Fingers spin a focusing handwheel by an upright grip near its rim, and we need that grip. The wheel is aluminium; its rim is 14 mm thick and has an M6 thread right through it, 42 mm from the axis. Winding takes only a few newtons, but a careless push may reach 20 N sideways at the tip. Thumb and two fingers must hold it without slipping off upwards, and it must not reach below the rim. Dry laboratory, bare hands. Two are needed a year.

Shape matters more than strength for a grip held by three fingers. It stands 49 mm high and widens from 12 mm at the foot to 17 mm at 32 mm, so the fingers are stopped from sliding off the top. The end tapers to 8 mm across, without a sharp corner.

The M6 thread is turned on the same piece, which saves a separate stud. It reaches 9 mm into the 14 mm rim. A relief of 4.4 mm diameter under the foot lets the shoulder pull down flat. That is the weakest section: 20 N at the tip, 51 mm away, gives about 120 MPa even if the shoulder helps nothing. Free-cutting steel takes that and turns cleanly. The surface is blackened against finger marks and rust.

CAD program (FreeCAD, mm):

```python
"""Crank handle."""

import math
import FreeCAD as App
import Part
from FreeCAD import Vector

CRANK_HANDLE = [(0, -9), (3, -9, 0.7), (3, -2), (2.2, -2), (2.2, 0), (6, 0), (8.5, 32), (8.5, 43), (7, 47), (4, 49), (0, 49)]


def half_section(profile):
    """The corners of a turned piece's half section, with its chamfers cut."""
    corners = []
    for k, (r, z, *edge) in enumerate(profile):
        for other in (profile[k - 1], profile[(k + 1) % len(profile)]) if edge else ():
            share = edge[0] / math.dist((r, z), other[:2])
            corners.append((r + (other[0] - r) * share, z + (other[1] - z) * share))
        if not edge:
            corners.append((r, z))
    return corners


def turned(profile):
    points = [Vector(r, 0, z) for r, z in half_section(profile)]
    section = Part.Face(Part.makePolygon(points + points[:1]))
    return section.revolve(Vector(0, 0, 0), Vector(0, 0, 1), 360)


handle = turned(CRANK_HANDLE)

result = handle
Part.show(result)
```
